We need the belly-side half of a drone's nose skin, 60 a year. It covers batteries and a retracting camera, and comes off with the nose for service.

Measure forward from its rear seam and up from the seam with the other half.
- Rear edge: 110 mm half width, 96 mm high. It meets a ring with M3 inserts 9 mm forward, 63 mm up and 101 mm to each side.
- Widest: 114 mm half width and 112 mm high, 195 mm forward.
- Front edge: 379 mm forward, 77 mm half width, 103 mm high. A nose cap takes two 2.9 mm tapping screws, 371 mm forward and 18 mm to each side.
- An oval camera rim, 248 x 154 mm outside, sits 235 mm forward on the centreline.

Air pressure reaches 0.75 kPa. Expect sun, rain and rough handling.

The skin is large, smooth and lightly loaded, and 60 a year will not pay for an injection mould. I vacuum-form it from PC-ABS, with a wall of 1.25 mm, and paint it.

The sides lean in by 0.03 mm per millimetre from the seam, about 1.7°, so the shell leaves its tool. No wall turns back under itself, as the widest line lies on the seam.

The camera opening is routed after forming, at 248.2 x 154.2 mm. That leaves a 0.1 mm bond line round the rim. The seam and both end edges are trimmed back 0.08 mm, which leaves 0.16 mm between neighbouring shells.

Two 3.4 mm holes at the rear pass the M3 screws, and two 3.2 mm holes at the front pass the tapping screws. They are drilled after forming, so their places do not depend on how the sheet stretched.

The part in CadQuery (millimetres):

```python
"""Upper nose shell.

x runs aft and z up. The rear seam lies at x = -135, and the seam with the other half at z = 234.
"""

import math
import cadquery as cq

SIDES = (-1, 1)
GLUE = 0.1
SHELL = 1.25
BOND = 0.16
PARTING = 234  # seam between the shell halves
LEAN = 0.03  # draft on each side of the seam
HULL = [  # x, half width, bottom, top, widest line, fullness above and below it
    (-616, 9, 255, 275, 265, 2, 2),
    (-602, 25, 241, 297, 261, 2, 2),
    (-570, 49, 219, 320, 248, 2.4, 2),
    (-530, 71, 194, 335, PARTING, 3.1, 2),
    (-420, 105, 148, 345, PARTING, 4.4, 2.2),
    (-330, 114, 135, 346, PARTING, 5, 2.5),
    (-265, 114, 137, 345, PARTING, 4.7, 2.8),
    (-205, 112, 145, 338, PARTING, 3.9, 3.5),
    (-155, 110, 152, 330, PARTING, 3.6, 4.6),
    (290, 110, 152, 330, PARTING, 3.6, 4.6),
    (450, 105, 152, 330, PARTING, 3.4, 4.6),
    (560, 100, 148, 326, PARTING, 3.2, 4.6),
    (665, 94, 145, 319, PARTING, 3, 4.8),
    (830, 85, 147, 302, PARTING, 2.7, 4.8),
]
CAP_SEAM = -514  # the nose is too pointed to form, so its cap is a piece of its own
NOSE_SEAM = -135
CAP_SPIGOT = 16
RING_AHEAD = 18
SEAM_ANGLES = (35, 145)
PORT_X = -370
PORT_LENGTH = 244
PORT_WIDTH = 150
PORT_RIM = 2


def blend(rows, x):
    """The row at x, on smooth curves that pass through the given rows and never overshoot them."""
    k = min(max(sum(row[0] <= x for row in rows) - 1, 0), len(rows) - 2)
    step = rows[k + 1][0] - rows[k][0]
    t = (x - rows[k][0]) / step

    def rate(j, i):
        j = min(max(j, 0), len(rows) - 2)
        return (rows[j + 1][i] - rows[j][i]) / (rows[j + 1][0] - rows[j][0])

    def slope(j, i):
        before, after = rate(j - 1, i), rate(j, i)
        return step * 2 * before * after / (before + after) if before * after > 0 else 0

    return [(1 + 2 * t) * (1 - t) ** 2 * rows[k][i] + t * (1 - t) ** 2 * slope(k, i)
            + t * t * (3 - 2 * t) * rows[k + 1][i] + t * t * (t - 1) * slope(k + 1, i) for i in range(1, len(rows[0]))]


def steps(start, end, count):
    return [start + (end - start) * k / count for k in range(count + 1)]


def polar(radius, angle):
    return cq.Vector(radius * math.cos(math.radians(angle)), radius * math.sin(math.radians(angle)), 0)


def hull_row(x, inset):
    width, _, top, mid, above, _ = blend(HULL, x)
    depth = [inset * math.hypot(1, b - a) for a, b in zip(blend(HULL, x - 0.5), blend(HULL, x + 0.5))]
    return width - depth[0], top - depth[2], mid, above


def oval(angle, fullness):
    way = polar(1, angle)
    return way * (abs(way.x) ** fullness + abs(way.y) ** fullness) ** (-1 / fullness)


def hull_point(x, angle, inset=0):
    width, top, mid, above = hull_row(x, inset)
    high, point = top - mid, oval(angle, above)
    return cq.Vector(x, (width - LEAN * abs(high * point.y)) * point.x, mid + high * point.y)


def hull_section(x, inset=0, past=0):
    """The upper half of a section, closed below."""
    points = [hull_point(x, angle, inset) for angle in steps(0, 180, 20)]
    pace = abs(points[1].z - points[0].z)
    arch = cq.Edge.makeSpline(
        points,
        tangents=[cq.Vector(0, -LEAN, 1) * pace, cq.Vector(0, -LEAN, -1) * pace],
        parameters=list(range(21)),
        scale=False,
    )
    first, last = points[0], points[-1]
    skirt = [last + cq.Vector(0, -LEAN, -1) * past, first + cq.Vector(0, LEAN, -1) * past] if past else []
    corners = [last, *skirt, first]
    return cq.Wire.assembleEdges([arch, *(cq.Edge.makeLine(a, b) for a, b in zip(corners, corners[1:]))])


def hull(start, end, inset=0, past=0):
    """The upper fuselage between two stations, less the inset all round; it reaches past the seam."""
    stations = steps(start, end, round((end - start) / 11))
    return cq.Workplane(obj=cq.Solid.makeLoft([hull_section(x, inset, past) for x in stations]))


def on_hull(x, angle):
    """A place on the outside of the fuselage, with z pointing out."""
    around = hull_point(x, angle + 0.2) - hull_point(x, angle - 0.2)
    along = hull_point(x + 0.5, angle) - hull_point(x - 0.5, angle)
    return cq.Plane(hull_point(x, angle), along, around.cross(along))


def solve(falling, low, high):
    """Where a falling function passes zero."""
    for _ in range(30):
        middle = (low + high) / 2
        low, high = (middle, high) if falling(middle) > 0 else (low, middle)
    return low


def on_belly(x, y):
    return on_hull(x, solve(lambda angle: hull_point(x, angle).y - y, 1, 179))


def peg(place, diameter, low, high):
    """A cylinder along z of the place."""
    return cq.Workplane(place).workplane(offset=low).circle(diameter / 2).extrude(high - low)


CAP_SCREWS = [on_belly(CAP_SEAM + CAP_SPIGOT / 2, side * 18) for side in SIDES]
NOSE_SCREWS = [on_hull(NOSE_SEAM - RING_AHEAD / 2, angle) for angle in SEAM_ANGLES]

seam_gap = (
    cq.Workplane("XY", origin=((CAP_SEAM + NOSE_SEAM) / 2, 0, PARTING))
    .box(NOSE_SEAM - CAP_SEAM + 2, 260, BOND)
)
port = (
    cq.Workplane("XY", origin=(PORT_X, 0, PARTING - 5))
    .ellipse(PORT_LENGTH / 2 + PORT_RIM + GLUE, PORT_WIDTH / 2 + PORT_RIM + GLUE)
    .extrude(400 - (PARTING - 5))
)

part = (
    hull(CAP_SEAM + BOND / 2, NOSE_SEAM - BOND / 2)
    .cut(hull(CAP_SEAM - 2, NOSE_SEAM + 2, SHELL, 2))
    .cut(seam_gap)
    .cut(port)
)
for places, diameter in [(CAP_SCREWS, 3.2), (NOSE_SCREWS, 3.4)]:
    for place in places:
        part = part.cut(peg(place, diameter, -3 - diameter * 0.8, 3 + diameter))

result = part
```
